This is the left wall of a child's desk. It carries the worktop, a drawer runner, a shelf and two rails. Heights are from the floor, depths from its own front edge.

- Worktop: underside at 735; bolts at depths 124 and 320, dowels at 156 and 288.
- Front post: bolts at heights 48 and 690, dowels at 81, 273, 465 and 657.
- Shelf end: height 332.5; bolts at depths 255 and 335, dowel at 295.
- Back rail end: depth 367.5; bolts at heights 175.5 and 303.5, dowel at 239.5.
- Top rail end: depth 62.5; bolt at height 715, dowel at 689.
- Runner: 3.5 x 13 screws at height 602, depths 40, 168 and 264.
- Two 3 mm floor glides with 4 x 12 mm pegs.

Dowels are 8 x 30. Bolts have 11 mm of thread and lock into 15 mm cams 24 mm from the joint. A thin back panel is nailed on at depth 380. Up to 300 N may stand above this side. The outside shows. 10,000 a year.

Strength is no issue: 300 N on a 15 x 380 mm edge is about 0.05 MPa. The fittings set the thickness. In 15 mm board an 8 mm bolt hole leaves 3.5 mm on each side, and a 12 mm deep cam bore leaves 3 mm, so the outside stays unbroken.

The side is MDF, sawn to 380 x 732 mm and painted, edges included. It starts 3 mm above the floor, on its glides.

All face holes are bored from the inner face in one setting on the router. The cams for the worktop and the post open there too. Bolts that belong to the shelf and rails get 5 mm holes, 12 mm deep. The edge holes are drilled in a jig: 8 mm for bolts and dowels, and 4 mm for the glide pegs, 12 mm in from the front and rear edges to give a wide stance.

The part in FreeCAD (millimetres):

```python
"""Left side, lying flat: x is the depth from its front edge, y the height from the floor, and the inner face is at z = 0."""

import FreeCAD as App
import Part
from FreeCAD import Vector
from math import radians, tan

BOARD = 15
WORKTOP = 750
UNDER_TOP = WORKTOP - BOARD
DEPTH = 380
POST_T = 18
SHELF_Z, SHELF_D = 340, 170
RAIL_H, RAIL_PLAY = 170, 0.5
RAIL_Y = DEPTH - 12.5  # its middle plane, two bolt diameters from the sides' rear edge
TOP_RAIL_H, TOP_RAIL_Y = 60, 62.5  # on edge under the top, set back so that the drawers lift out ahead of it
SHELF_Y, RAIL_Z = DEPTH - SHELF_D / 2, SHELF_Z - BOARD - RAIL_PLAY - RAIL_H / 2
TOP_RAIL_Z = UNDER_TOP - TOP_RAIL_H / 2
MIRROR_T = 3
TAPE_T = 1
FRONT_Y = BOARD + TAPE_T + MIRROR_T - POST_T  # the fronts' rear face; the glass is flush with the posts
RUNNER_H = 24
RUNNER_BACK = 2
RUNNER_Z = 587
RUNNER_HOLES = (37, 165, 261)
DIP = 3
RUNNER_Y = FRONT_Y + RUNNER_BACK
HOLE_Z = DIP + RUNNER_H / 2
CAM_D = 15
CAM_SET = 24
CAM_DEEP = 12
BOLT_BORE, SYSTEM_D, SYSTEM_DEEP = 8, 5, 12
DOWEL_D = 8
DOWEL_IN_FACE, DOWEL_IN_EDGE, DRILL_POINT = 10, 21, 118  # depths of the holes, and the angle of the drill's point
POST_CAMS, POST_DOWELS = (48, 690), range(81, 658, 192)  # heights
TOP_CAMS, TOP_DOWELS = (124, 320), (156, 288)  # from the front
TOP_RAIL_CAM = 10
TOP_RAIL_DOWEL = -16
SHELF_CAMS = (-40, 40)  # either side of a dowel
RAIL_CAMS = (-64, 64)  # either side of a dowel
GLIDE_H = 3
GLIDES = (12, DEPTH - 12)
PEG_D = 4
PEG_L = 12
RUNNER_SCREW = (3.5, 13, 2.5, 4.8)


def bore(places, d, depth):
    """Into the inner face, with a flat bottom."""
    return [Part.makeCylinder(d / 2, depth, Vector(x, y, 0), Vector(0, 0, -1)) for x, y in places]


def drill(places, into, d, depth):
    """Into an edge, where the hole ends in the drill's point."""
    point = d / 2 / tan(radians(DRILL_POINT / 2))
    bits = []
    for start in places:
        shank = Part.makeCylinder(d / 2, depth, start, into)
        tip = Part.makeCone(d / 2, 0, point, start + into * depth, into)
        bits.append(shank.fuse(tip))
    return bits


# the middles of the edges
def front_edge(heights):
    return [Vector(0, y, -BOARD / 2) for y in heights]


def top_edge(places):
    return [Vector(x, UNDER_TOP, -BOARD / 2) for x in places]


def bottom_edge(places):
    return [Vector(x, GLIDE_H, -BOARD / 2) for x in places]


cams = [(CAM_SET, z) for z in POST_CAMS] + [(y, UNDER_TOP - CAM_SET) for y in TOP_CAMS]

shelf_z = SHELF_Z - BOARD / 2
bolts = [(SHELF_Y + y, shelf_z) for y in SHELF_CAMS]
bolts += [(RAIL_Y, RAIL_Z + z) for z in RAIL_CAMS]
bolts += [(TOP_RAIL_Y, TOP_RAIL_Z + TOP_RAIL_CAM)]
dowels = [(SHELF_Y, shelf_z), (RAIL_Y, RAIL_Z), (TOP_RAIL_Y, TOP_RAIL_Z + TOP_RAIL_DOWEL)]
runner_holes = [(RUNNER_Y + x, RUNNER_Z + HOLE_Z) for x in RUNNER_HOLES]

side = Part.makeBox(DEPTH, UNDER_TOP - GLIDE_H, BOARD, Vector(0, GLIDE_H, -BOARD))
side = side.cut(
    bore(cams, CAM_D, CAM_DEEP)
    + bore(bolts, SYSTEM_D, SYSTEM_DEEP)
    + bore(dowels, DOWEL_D, DOWEL_IN_FACE)
    + bore(runner_holes, RUNNER_SCREW[2], SYSTEM_DEEP + 0.5)
)

back, down, up = Vector(1, 0, 0), Vector(0, -1, 0), Vector(0, 1, 0)
result = side.cut(
    drill(front_edge(POST_CAMS), back, BOLT_BORE, CAM_SET)
    + drill(front_edge(POST_DOWELS), back, DOWEL_D, DOWEL_IN_EDGE)
    + drill(top_edge(TOP_CAMS), down, BOLT_BORE, CAM_SET)
    + drill(top_edge(TOP_DOWELS), down, DOWEL_D, DOWEL_IN_EDGE)
    + drill(bottom_edge(GLIDES), up, PEG_D, PEG_L + 1)
)
Part.show(result)
```
